This plate puts a servo motor on top of a vertical axis and stops the slide if it overruns.

Datum, in mm: screw axis; x sideways, y forward, z 0 at the motor's seat, counted downward. The motor has a 40 square flange, a 30 x 2.5 pilot and four M4 screws on a 46 circle at 45 degrees. Its coupling, 25 across, passes below. The axis body ends at z 10. It is 100 wide, its back is at y -29, and its M5 threads are at (±36, -19) and (±36, -1). A dust strip fixes to the front at y 34 with M3 screws at x ±14. Two polyurethane buffers with M4 studs, 6 long, hang at (±7, 28); in a crash they pass on up to 1,340 N upward. An earth lead needs an M4 thread that can be reached from behind. Motor torque peaks at 1 N m. Yearly need: 300.

The crash load sizes this plate, not the motor. The buffers push 29 mm ahead of the nearer body screws: 1,340 x 29 = 38,900 N mm. Across that line the pilot bore and two counterbores leave 50 mm of width, so 10 mm of thickness gives about 47 MPa. For 6061-T6 that is easy, and 10 mm is also the distance that motor and body ask for.

I mill it from plate and anodise it. The 30 mm bore goes right through: its upper end centres the motor, and the motor's shaft passes the rest. The motor screws and buffer studs use M4 threads cut through the full thickness.

The four M5 heads are sunk, and at x ±36 they lie outside the 40 mm motor, so a key reaches them with the motor in place, once its leads are unplugged. Nothing else places the plate on the body, and their 5.5 mm holes let it sit 0.25 mm off the screw axis, where a disc coupling of this size takes about 0.1 mm. So before the motor goes on, the 30 mm bore is set true to the screw within 0.05 mm with a dial gauge, and only then are the four screws tightened. The front edge, at y 34, carries the strip on two M3 threads. The rear edge has the earth thread. Anodising insulates, so this thread and the edge for 6 mm to each side of it are masked first: the earth lug must sit on bare metal. The two front corners, where nothing bolts, are cut off by 20 mm.

CAD program (build123d, mm):

```python
"""Z motor plate. For a 40 mm servo flange: pilot 30, four M4 on a circle of 46. z = 0 is the motor's seat.
z counts downward and y forward, so here DOWN looks up at the motor, BACK looks forward and FRONT looks to the rear."""

import math
from types import SimpleNamespace
from build123d import *

PITCH = {3: 0.5, 4: 0.7, 5: 0.8, 6: 1, 8: 1.25}  # ISO metric coarse
TAP_DRILL = {3: 2.5, 4: 3.3, 5: 4.2, 6: 5, 8: 6.8}
CLEAR = {3: 3.4, 4: 4.5, 5: 5.5, 6: 6.6, 8: 9}  # ISO 273 medium
COUNTERBORE = {3: (6.5, 3.4), 4: (8, 4.4), 5: (10, 5.4), 6: (11, 6.4), 8: (15, 8.6)}  # for ISO 4762 heads
LEAD_IN = 0.5
Z_RAIL = SimpleNamespace(size=12, length=235, high=8, waist=10, pitch=25, holes=9, m=3, sink=(6, 4.5),
                         top=13, gap=3, wide=27, long=34.7, steel=21.7, grid=(15, 20), deep=3.5)  # 12 mm miniature rail
Z_BODY_W, Z_BODY_T, Z_BOTTOM, Z_TOP, Z_CHANNEL_W, Z_FLOOR = 100, 40, 378, 634, 44, 8
Z_SCREW_H = 29
Z_SHOULDER = 571
Z_PLATE_T, Z_PLATE_SCREWS = 10, [(x, z) for x in (-36, 36) for z in (10, 28)]
Z_BOSS = 3
Z_BUFFER_H, Z_LONG_BUFFER_X, Z_SHORT_BUFFER_X = 57, 36, 7
SLIDE_H = Z_BODY_T + Z_RAIL.top
Z_COVER_H = 63
Z_COVER_SCREW_X = 14
ZD = SimpleNamespace(d=12, lead=4, length=Z_SHOULDER - Z_BOTTOM - Z_BOSS, journal=10, bearing=26, drive=8, end=8, tail=32, idle=(22, 7), groove=(7.6, 0.9),
                     nut=(24, 30), flange=(40, 30), bolts=32, angles=(45, 135, 225, 315), nut_at=78,
                     housing=(42, 40, 17, SLIDE_H - Z_SCREW_H), housing_m=4, housing_screws=[(x, z) for x in (-16, 16) for z in (19, 29)],
                     wide=Z_CHANNEL_W - 0.2, below=Z_SCREW_H - Z_FLOOR, above=22, foot_x=14, cap=(41, 34, 3), lock=19, coupling=(25, 30),
                     motor=(40, 80, 5), pilot=(30, 2.5), motor_bolts=46, shaft=(8, 25), motor_at=Z_SHOULDER - Z_TOP - Z_PLATE_T)
HEAD_EARTH_X = 26
DOWN = (0, 0, -1)
BACK = (0, 1, 0)
FRONT = (0, -1, 0)
UNDER = (Align.CENTER, Align.CENTER, Align.MAX)
CUT = Mode.SUBTRACT


def ring(d, angles):
    return [(d / 2 * math.cos(math.radians(a)), d / 2 * math.sin(math.radians(a))) for a in angles]


def on(out, level, spots):
    """Seats on the face that looks along out and lies at that level; spots give the other two coordinates, in the order x, y, z."""
    k = [abs(c) for c in out].index(1)
    return [Plane(origin=(*p[:k], level, *p[k:]), z_dir=out).location for p in spots]


def drilled(seats, d, depth):
    with Locations(*seats):
        Cylinder(d / 2, depth, align=UNDER, mode=CUT)


def bored(seats, d, depth):
    """A reamed or bored seat with its lead-in."""
    drilled(seats, d, depth)
    with Locations(*seats):
        Cone(d / 2 - LEAD_IN, d / 2 + LEAD_IN, 2 * LEAD_IN, align=UNDER, mode=CUT)


def tapped(seats, m, depth):
    """A blind thread, drilled three pitches deeper."""
    drilled(seats, m, depth)
    drilled(seats, TAP_DRILL[m], depth + 3 * PITCH[m])


def counterbored(seats, m, depth, sink=None):
    drilled(seats, CLEAR[m], depth)
    drilled(seats, COUNTERBORE[m][0], sink or COUNTERBORE[m][1])


def block(x0, x1, y0, y1, z0, z1, mode=Mode.ADD):
    with Locations(((x0 + x1) / 2, (y0 + y1) / 2, (z0 + z1) / 2)):
        Box(abs(x1 - x0), abs(y1 - y0), abs(z1 - z0), mode=mode)


def shifted(spots, at):
    return [(x + at[0], y + at[1]) for x, y in spots]


Z_LONG_BUFFERS, Z_SHORT_BUFFERS = ([(side * x, Z_BUFFER_H - Z_SCREW_H) for side in (-1, 1)] for x in (Z_LONG_BUFFER_X, Z_SHORT_BUFFER_X))


def motor_bolts(drive):
    return ring(drive.motor_bolts, (45, 135, 225, 315))


top = Z_COVER_H - Z_SCREW_H
with BuildPart() as plate:
    block(-Z_BODY_W / 2, Z_BODY_W / 2, -Z_SCREW_H, top, 0, Z_PLATE_T)
    chamfer(plate.edges().filter_by(Axis.Z).group_by(Axis.Y)[-1], 20)
    bored(on(DOWN, 0, [(0, 0)]), ZD.pilot[0], Z_PLATE_T)
    drilled(on(DOWN, 0, motor_bolts(ZD) + Z_SHORT_BUFFERS), 4, Z_PLATE_T)
    counterbored(on(DOWN, 0, shifted(Z_PLATE_SCREWS, (0, -Z_SCREW_H))), 5, Z_PLATE_T)
    tapped(on(BACK, top, [(side * Z_COVER_SCREW_X, Z_PLATE_T / 2) for side in (-1, 1)]), 3, 8)
    tapped(on(FRONT, -Z_SCREW_H, [(HEAD_EARTH_X, Z_PLATE_T / 2)]), 4, 9)

result = plate.part
```
